Under a mister's pump, one piece must draw water from the bottle, pass it to the barrel, and send it on to a riser, without letting it back. Datum: barrel's axis, z up, mm.

- Barrel: shoulder at z 7.5, spigot 11.2 x 4, then a 9.9 nose to z 1.5 with a central water hole. A slotted 4.7 cage hangs from it to z -9.
- Riser at x -14: shoulder at z 13.5, spigot 4.4 x 4, then a 4.0 nose to z 6, with a notched 2.2 mouth.
- Valves: stock balls of 4 mm (inlet, under the cage) and 3 mm (outlet, under the riser), lifting 1.5 to 2 mm.
- Bottle: floor at z -38.5; neck bore 25.5, centred on x -5, through which all this passes.

Working pressure is 0.3 MPa, proof 0.5 MPa, in tap water. Barrel and riser are PC-ABS. 200,000 a year.

ABS cements well to PC-ABS, so the housing is an ABS moulding with two sockets. Each has a lead-in, and a ledge below the spigot that catches spare cement before it reaches a valve. At proof, the barrel's joint carries 98 mm² x 0.5 MPa = 49 N over about 110 mm² of bond, under 0.5 MPa.

The balls rest on cones of 30° to the axis, formed by pins so that no parting line crosses them. The inlet ball's centre sits at z -12 and the outlet's at z 3.2, which gives lifts of 1.5 and 1.8 mm.

A 4.4 mm cross tube joins the two. One side pin forms its 1.9 mm passage and draws out through the cup's far wall, leaving a stepped hole to be plugged. The cup is 14.4 mm across to pass the neck. The intake tapers to 5 mm and ends 6.5 mm above the floor.

CAD program (CadQuery, mm):

```python
"""Valve housing."""

from math import radians, sin, tan
import cadquery as cq

DRAFT_ANGLE = 0.6
DRAFT = tan(radians(DRAFT_ANGLE))
PLAY = 0.1  # on diameter, in cemented seats
GAP = 0.2  # between mouldings that pass each other
EDGE = 0.4  # lead-ins and broken edges
CAP_Z = 76.5
BARREL_X = 5
BARREL_END = -25
BARREL_SPIGOT_D = 11.2
BARREL_NOSE_D = 9.9
SPIGOT_L = 4
TRAP = 1.2
RISER_X, RISER_D, RISER_END = -9, 6.4, -19
RISER_SPIGOT_D = 4.4
RISER_NOSE_D = 4
CROSS_Z, CROSS_D = 44, 4.4
CUP_D, CUP_NECK_D, CUP_BOTTOM, CUP_TOP = 14.4, 13.2, -3.5, 3
INTAKE = [(4.3, -6.5), (3.8, -16), (3.3, -24), (2.5, -32)]
CHAMBER_Z, POCKET_D, POCKET_Z, INTAKE_BORE, PASSAGE_D = -1.5, 5.4, -4.5, 3, 1.9
INLET_BALL = 4
INLET_Z = -12
INLET_THROAT = 2.6
OUTLET_BALL, OUTLET_Z, OUTLET_THROAT, SEAT_ANGLE = 3, 3.2, 1.7, 30
PLUG_D = 2.4
PLUG_HEAD_D = 4.4
PLUG_X = 6.2
DROP = CAP_Z - CROSS_Z
ELBOW_X = RISER_X - BARREL_X
CHAMBER_D = BARREL_NOSE_D + GAP
ELBOW = (ELBOW_X, 0, 0)


def revolved(*points, on="XZ", origin=(0, 0, 0)):
    """Revolves (radius, height) points, closed to the axis at both ends, about the local y axis of a plane."""
    outline = [(0, points[0][1]), *points, (0, points[-1][1])]
    return cq.Workplane(on, origin=origin).polyline(outline).close().revolve(360, (0, 0, 0), (0, 1, 0))


def wall(d, start, end, way=-1):
    """The two ends of a drafted round wall, d across at start, that narrows (-1) or widens (1) toward end."""
    return [(d / 2, start), (d / 2 + way * DRAFT * abs(end - start), end)]


def seat(ball, z, pocket, throat):
    """The cone on which a ball rests with its centre at z, from pocket down to throat."""
    apex = z - ball / 2 / sin(radians(SEAT_ANGLE))
    return [(d / 2, apex + d / 2 / tan(radians(SEAT_ANGLE))) for d in (pocket, throat)]


def socket(d, z, nose_d):
    """The seat of the barrel's or riser's cemented spigot, d across, from height z down: a lead-in, the land, and a ledge round the nose that traps spare cement."""
    floor = z - SPIGOT_L - TRAP
    return [((d + PLAY + EDGE) / 2, z), *wall(d + PLAY, z - EDGE, floor), ((nose_d + GAP) / 2, floor)]


def cross_passage():
    """From the elbow across the cup, and on through the plug's seat in its far wall."""
    return revolved(*wall(PASSAGE_D, ELBOW_X - OUTLET_THROAT / 2, 0, 1), *wall(PLUG_D + PLAY, PLUG_X, 0)[::-1],
                    *wall(PLUG_HEAD_D + PLAY, PLUG_X, CUP_D / 2 + EDGE, 1), on="YX")


top, elbow_top, elbow = BARREL_END + DROP, RISER_END + DROP, RISER_D / 2

# Cup and intake, elbow, cross tube
cup = revolved(*wall(CUP_NECK_D, CUP_TOP + EDGE, top)[::-1], wall(CUP_D, 0, CUP_TOP)[1], *wall(CUP_D, 0, CUP_BOTTOM), *INTAKE)
riser = (
    cq.Workplane("XZ", origin=ELBOW)
    .moveTo(0, -elbow)
    .threePointArc((elbow * sin(radians(45)), -elbow * sin(radians(45))), (elbow, 0))
    .lineTo(*wall(RISER_D, 0, elbow_top)[1])
    .lineTo(0, elbow_top)
    .close()
    .revolve(360, (0, 0, 0), (0, 1, 0))
)
cross_tube = cq.Workplane("YZ").circle(CROSS_D / 2).extrude(ELBOW_X)

# Barrel's socket and inlet seat, riser's socket and outlet seat
inlet = revolved(*socket(BARREL_SPIGOT_D, top, BARREL_NOSE_D), wall(CHAMBER_D, top - SPIGOT_L - TRAP, CHAMBER_Z)[1],
                 ((POCKET_D + EDGE) / 2, POCKET_Z), *seat(INLET_BALL, INLET_Z, POCKET_D, INLET_THROAT),
                 (INTAKE_BORE / 2, INTAKE[-1][1]))
outlet = revolved(*socket(RISER_SPIGOT_D, elbow_top, RISER_NOSE_D),
                  *seat(OUTLET_BALL, OUTLET_Z, RISER_NOSE_D + PLAY, OUTLET_THROAT),
                  (OUTLET_THROAT / 2, 0), origin=ELBOW)

result = cup.union(riser).union(cross_tube).cut(inlet).cut(outlet).cut(cross_passage())
```
